This plate closes the underside of a toy vehicle's box chassis and keeps it square. Measured from the rear axle, x forward and y from the centre line, it lies between two side rails 101 mm apart that run from x = −19 to 163. It is held to four M3 posts at x = 21 and 123, y = ±39.5, and takes tabs 9 mm wide and 2.5 mm thick from two cross members at x = −10 and 154, y = ±30. A 5.5 mm nut at x = 130, y = 0, higher up inside the box, must stay within reach of a spanner from below. The whole toy weighs about 3 N and should stay light; it is used indoors and glue is not allowed. We need 20,000 a year.

The loads are small, so the plate's work is to hold positions. I laser-cut it from 2.5 mm plywood, 182 × 101 mm, which fills the space between the rails and keeps them parallel.

The four post holes are 3.2 mm, clearance for M3. The cross members' slots are 8.94 × 2.44 mm, 0.06 mm under the tabs each way, so they grip without glue.

The middle does nothing, and the nut must be reached, so a window of 152 × 66 mm is cut out. It removes just over half of the plate's area. What remains is a frame with 4.8 mm of wood between the window and each slot, and 4.9 mm beside each post hole. The window's corners have a 4 mm radius, so that a knock doesn't start a crack there.

CAD program (build123d, mm):

```python
"""Bottom plate."""

from build123d import *

T = 2.5  # modelling plywood
GRIP = 0.06  # a mortise is this much smaller than its tab
LONG_TAB = 9
M3_HOLE = 3.2
CORNER_R = 4
WHEELBASE, OVERHANG, DECK_W = 144, 19, 101
CHASSIS_L = WHEELBASE + 2 * OVERHANG
POST_INSET, POST_Y = 21, 39.5
CHASSIS_POSTS = [(x, y) for x in (POST_INSET, WHEELBASE - POST_INSET) for y in (-POST_Y, POST_Y)]
MEMBER_OUT = 10
MEMBER_TAB_Y = 30
BOTTOM_WINDOW = (152, 66)  # the swivel's nut is set through this
MEMBER_X = (-MEMBER_OUT, WHEELBASE + MEMBER_OUT)


def holes(places, d):
    with Locations(*places):
        Circle(d / 2, mode=Mode.SUBTRACT)


def mortises(places, length, angle=0):
    with Locations(*places):
        Rectangle(length - GRIP, T - GRIP, rotation=angle, mode=Mode.SUBTRACT)


with BuildPart() as plate:
    with BuildSketch():
        with Locations((WHEELBASE / 2, 0)):
            Rectangle(CHASSIS_L, DECK_W)
            RectangleRounded(*BOTTOM_WINDOW, CORNER_R, mode=Mode.SUBTRACT)
        holes(CHASSIS_POSTS, M3_HOLE)
        mortises([(x, y) for x in MEMBER_X for y in (-MEMBER_TAB_Y, MEMBER_TAB_Y)], LONG_TAB, 90)
    extrude(amount=T)

result = plate.part
```
